- Function: the surface that a tool changer's balls lock against, inside an aluminium tool plate. Datum: the plate's top face, measured downward.
- The plate has a 36 mm pocket, open from below, that ends under a lip 2 mm thick. The lip's bore is 29.1 mm.
- From above, a nose 29 mm across enters to 13 mm depth.
- Six balls of 6 mm sit in the nose, their centres 7 mm down. To lock, they move out to 13.5 mm from the axis, and must then draw plate and changer together.
- Pull: 400 N in all, at every tool change.
- Room: the pocket, down to 20 mm.
- Laboratory air and splashes. 300 a year.

Each ball pulls with 400 / 6 = 67 N, which becomes 94 N square to a 45° face, all on a point. Aluminium would dent, so the race is a separate ring in 420 stainless, turned and hardened to 52 HRC.

Below, its bore is 33.4 mm, which clears the balls' 33 mm when they are out. Above them a 45° cone closes to 29.4 mm. The locked balls touch the cone about halfway up, and drive the ring against the plate's lip. The lip carries the pull, so the adhesive in the 0.08 mm of play only keeps the ring from dropping out.

The 29.4 mm bore is wider than the lip's, which leaves the guiding of the nose to the plate. The ring is 8 mm high, and a 0.5 mm chamfer leads it into the pocket.

CAD program (OpenSCAD, mm):

```openscad
// Lock race. Hardened: the master's balls lock under its cone, and pull it against the tool plate's lip.
// Stands on its lower face at z = 0, which lies 10 mm below the plate's top face; z points up.

$fn = 96;

LEAD_IN = 0.5;
SPIGOT_PLAY = 0.08;
CHANGER_NOSE = 29;
RACE_D = 36;
RACE_H = 8;

bore = CHANGER_NOSE + 0.4;
h = RACE_H;
r = (RACE_D - SPIGOT_PLAY) / 2;

rotate_extrude()
    polygon([
        [bore / 2 + 2, 0],
        [r, 0],
        [r, h - LEAD_IN],
        [r - LEAD_IN, h],
        [bore / 2, h],
        [bore / 2, h - 1.95],
        [bore / 2 + 2, h - 3.95]
    ]);
```
